We need a cap for the far end of a recliner drive. It joins two aluminium sections, leads the cable out and serves as the last stop if a limit switch fails; the carriage then pushes on it with 2,000 N, away from the rail.

Take the rail's end as zero, and y and z from the screw's axis. The rail fills y -21 to -3.5, z ±16.5, and has two 2.8 mm screw ports at y -7, z ±13. The guard fills y 4 to 13.5, z ±14, and ends flush with the rail. The screw stops 20 mm short of there.

The cable is 4.5 mm thick and leaves at y -14.9, z -9.3. It wears a soft sleeve, 7.3 mm in diameter, with a flange of 10 x 1.2 mm at the rail's end that must take any tug. Both ends of the cable are already wired when the cap goes on. Indoor use; 200,000 a year.

The cap must hold two sections in line and let in a cable that can't be threaded through. I mould it in PA6-GF30 along the rail's direction, so socket, holes and ribs all draw straight.

The socket is 4 mm deep, with 0.1 mm of play a side at its floor and 2 degrees of draft. Two tapping screws through 3.9 mm holes enter the rail's ports and carry the 2,000 N, 1,000 N each.

The plate is 2.5 mm thick. Ribs 1.4 mm wide and 3 mm high stiffen it from outside without thick spots that would sink.

A slot 4.6 mm wide runs from the cable's hole to the nearest edge. The cable is laid in sideways, then the sleeve is pushed into its 7.5 mm hole. The flange sits in a pocket 1.2 mm deep between cap and rail, so a tug on the cable ends there.

The part in CadQuery (millimetres):

```python
"""End cap."""

import math
import cadquery as cq

DRAFT, FINE_DRAFT = 1, 0.5
FIT = 0.1  # a side, where a moulding locates another piece
CLEAR_D = 3.9
RAIL_BACK = -21
RAIL_LIP = -3.5
RAIL_HALF = 16.5
PORT_Y = -7
PORT_Z = 13
GUARD_EDGE = 4
GUARD_CREASE = 8.2
GUARD_BACK = 13.5
GUARD_HALF = 14
GUARD_MOUTH = 11.7
GUARD_CHAMFER = 1.8
CAP_SOCKET, CAP_PLATE, CAP_L, CAP_WALL = 4, 2.5, 9.5, 1.9
CAP_OUTLINE = [(-23, 18.8), (9, 18.8), (15.8, 15)]
CAP_RIBS = (-11.7, -2.3, 6.5)
CABLE_Y, CABLE_Z = -14.9, -9.3
CABLE_D = 4.5
SLEEVE_D = 7.3
SLEEVE_FLANGE = (10, 1.2)
NUT_R = 9.5


def both_sides(half):
    """An outline from its half on one side of the sketch's first axis."""
    return half + [(u, -v) for u, v in reversed(half) if v]


def rail_socket(play):
    """The opening that takes rail and guard, with a lug in each slot between them."""
    return both_sides([
        (RAIL_BACK - play, RAIL_HALF + play), (RAIL_LIP + play, RAIL_HALF + play),
        (RAIL_LIP + 0.3, NUT_R), (GUARD_EDGE - 0.3, NUT_R), (GUARD_EDGE - play, GUARD_MOUTH + play), (GUARD_CREASE, GUARD_HALF + play),
        (GUARD_BACK - GUARD_CHAMFER + play, GUARD_HALF + play), (GUARD_BACK + play, GUARD_HALF - GUARD_CHAMFER)])


def widened(outline, d):
    """A clockwise outline with its sides moved out by d and its corners kept sharp."""
    normals = []
    for (u0, v0), (u1, v1) in zip(outline, outline[1:] + outline[:1]):
        length = math.hypot(u1 - u0, v1 - v0)
        normals.append(((v0 - v1) / length, (u1 - u0) / length))
    points = []
    for i, (u, v) in enumerate(outline):
        (a, b), (c, e) = normals[i - 1], normals[i]
        k = d / (1 + a * c + b * e)
        points.append((u + k * (a + c), v + k * (b + e)))
    return points


def flat_face(points):
    return cq.Face.makeFromWires(cq.Wire.makePolygon([cq.Vector(*p) for p in points], close=True))


def socket_solid():
    """The socket for rail and guard, wider at its mouth."""
    outline = rail_socket(FIT)
    mouth_outline = widened(outline, CAP_SOCKET * math.tan(math.radians(2 * DRAFT)))
    floor = [(0, y, z) for y, z in outline]
    mouth = [(-CAP_SOCKET, y, z) for y, z in mouth_outline]
    faces = [flat_face(floor), flat_face(mouth)]
    for i in range(len(floor)):
        faces.append(flat_face([floor[i - 1], floor[i], mouth[i], mouth[i - 1]]))
    return cq.Workplane(obj=cq.Solid.makeSolid(cq.Shell.makeShell(faces)))


def cap_outline(inset=0):
    outline = cq.Wire.makePolygon([cq.Vector(*p) for p in both_sides(CAP_OUTLINE)], close=True)
    outline = outline.fillet2D(3.2, outline.Vertices())
    if inset:
        outline = outline.offset2D(-inset)[0]
    return cq.Sketch().face(outline)


def cap_skin():
    """The end cap with its ribbed face and its holes, before the socket is sunk; x = 0 is the rail's end."""
    skin = (
        cq.Workplane("YZ", origin=(-CAP_SOCKET, 0, 0))
        .placeSketch(cap_outline())
        .extrude(CAP_L, taper=DRAFT)
        .faces(">X").edges().fillet(0.8)
    )
    pockets = (
        cap_outline(CAP_WALL)
        .push([(y, 0) for y in CAP_RIBS[1:]]).rect(1.4, 40, mode="s").reset()
        .rect(50, 1.4, mode="s")
        .push([(CAP_RIBS[0], (CABLE_Z + 20) / 2)]).rect(1.4, 20 - CABLE_Z, mode="s").reset()
        .push([((CAP_RIBS[1] + 20) / 2, z) for z in (-9, 9)]).rect(20 - CAP_RIBS[1], 1.4, mode="s").reset()
        .push([(CABLE_Y - 5, CABLE_Z)]).slot(10, SLEEVE_D + 3.4, mode="s").reset()
        .clean()
    )
    skin = skin.cut(
        cq.Workplane("YZ", origin=(CAP_L - CAP_SOCKET, 0, 0))
        .placeSketch(pockets)
        .extrude(CAP_PLATE + CAP_SOCKET - CAP_L, taper=DRAFT)
    )
    ports = (
        cq.Workplane("YZ")
        .pushPoints([(PORT_Y, PORT_Z), (PORT_Y, -PORT_Z)])
        .circle(CLEAR_D / 2)
        .extrude(CAP_L, taper=-FINE_DRAFT)
    )
    sleeve = (
        cq.Workplane("YZ", origin=(0, CABLE_Y, CABLE_Z))
        .circle(SLEEVE_D / 2 + FIT)
        .extrude(CAP_L, taper=-FINE_DRAFT)
    )
    # the finished harness is laid in from the side
    side_slot = (
        cq.Workplane("YZ", origin=(-CAP_SOCKET, CABLE_Y - SLEEVE_D, CABLE_Z))
        .rect(2 * SLEEVE_D, CABLE_D + FIT)
        .extrude(CAP_L, taper=-FINE_DRAFT)
    )
    return skin.cut(ports).cut(sleeve).cut(side_slot)


lug_pockets = (
    cq.Workplane("YZ")
    .placeSketch(
        cq.Sketch()
        .push([((RAIL_LIP + GUARD_EDGE) / 2, z) for z in (-13.8, 13.8)])
        .rect(4.4, 5.6)
        .reset()
        .vertices()
        .fillet(0.6)
    )
    .extrude(-CAP_SOCKET, taper=-2 * DRAFT)
)

# for the sleeve's flange
flange_seat = (
    cq.Workplane("YZ", origin=(0, CABLE_Y, CABLE_Z))
    .circle(SLEEVE_FLANGE[0] / 2 + FIT)
    .extrude(SLEEVE_FLANGE[1])
)

cap = cap_skin().cut(socket_solid()).cut(lug_pockets).cut(flange_seat)

result = cap
```
